- The rotating member of a dry brake: it turns with a hub and is squeezed between two steel plates.
- Hub: external involute teeth, module 2, 20 teeth, 20° pressure angle, 44 mm over the tips. The disc must slide along it.
- With the brake open the plates stand 10.3 mm apart, and 0.3 mm of that must be free.
- One plate has a 62 mm bore, the other a 48 mm recess.
- Three fixed collars leave a 93 mm circle free.
- Squeezing force 1,050 N; at least 20 N m must be held, 30 is wanted.
- Up to 1.5 mm of wear in all.
- 3,000 a year.

For 30 N m from 1,050 N on two faces, the lining needs a large radius and a friction near 0.35. A phenolic friction compound gives that, and pressed in one piece it needs no bonded linings or steel carrier.

Only a ring from 70 to 92 mm diameter rubs. Its mean radius of 40.5 mm gives 2 × 0.35 × 1,050 × 0.0405 = 29.8 N m, at a pressure of just 0.38 MPa. The middle is set back 1 mm on each side, 2 mm together against 1.5 mm of wear.

The rim and bore have draft for the press. The rings are then faced to 10 mm, which leaves the 0.3 mm gap.

The teeth are broached with 0.1 mm of play so that the disc floats. At 20 mm pitch radius they carry 1,490 N over about 510 mm², or 3 MPa, which the compound bears without a metal insert.

The model, in OpenSCAD:

```openscad
// Friction disc.

$fn = 180;

DISC_T = 10;
DISC_D = 92;
LINING_BORE = 70;
DISC_RECESS = 1;
MODULE = 2;
TEETH = 20;
DISC_PLAY = 0.1;

pitch = MODULE * TEETH / 2;
base = pitch * cos(20);
eps = 0.01;

function polar(radius, angle) = radius * [cos(angle), sin(angle)];

// An arc from a through b to c, as n points without c.
function arc(a, b, c, n = 6) =
    let (u = b - a, v = c - a,
         centre = a + [v.y * (u * u) - u.y * (v * v), u.x * (v * v) - v.x * (u * u)] / (2 * cross(u, v)),
         p = a - centre, q = c - centre,
         sweep = atan2(cross(p, q), p * q))
    [for (i = [0 : n - 1])
        let (t = sweep * i / n)
        centre + [p.x * cos(t) - p.y * sin(t), p.x * sin(t) + p.y * cos(t)]];

function involute(r) = let (a = acos(min(1, base / r))) tan(a) - a * PI / 180;

// Involute teeth, 20 degrees, one on +x; play widens them and lengthens them.
module spline_teeth(play) {
    tip = pitch + MODULE + 3 * play;
    mid = (base + tip) / 2;
    function half(r) = ((PI * MODULE / 4 + play) / pitch + involute(pitch) - involute(r)) * 180 / PI;

    polygon([
        for (k = [0 : TEETH - 1])
            let (at = 360 / TEETH * k)
            each concat(
                arc(polar(base, at - half(base)), polar(mid, at - half(mid)), polar(tip, at - half(tip))),
                arc(polar(tip, at - half(tip)), polar(tip, at), polar(tip, at + half(tip))),
                arc(polar(tip, at + half(tip)), polar(mid, at + half(mid)), polar(base, at + half(base))),
                arc(polar(base, at + half(base)), polar(base, at + 180 / TEETH), polar(base, at + 360 / TEETH - half(base)))
            )
    ]);
}

// Pressed, with draft on rim and bore; only the two lining rings rub, and they are turned to size.
module friction_disc_blank() {
    bore = base - 0.6;
    rotate_extrude()
        polygon([
            [bore, DISC_RECESS],
            [LINING_BORE / 2 - 1, DISC_RECESS],
            [LINING_BORE / 2, 0],
            [DISC_D / 2, 0],
            [DISC_D / 2 - 0.25, DISC_T],
            [LINING_BORE / 2, DISC_T],
            [LINING_BORE / 2 - 1, DISC_T - DISC_RECESS],
            [bore + 0.25, DISC_T - DISC_RECESS]
        ]);
}

difference() {
    friction_disc_blank();
    translate([0, 0, -eps])
        linear_extrude(DISC_T + 2 * eps)
            spline_teeth(DISC_PLAY);
}
```
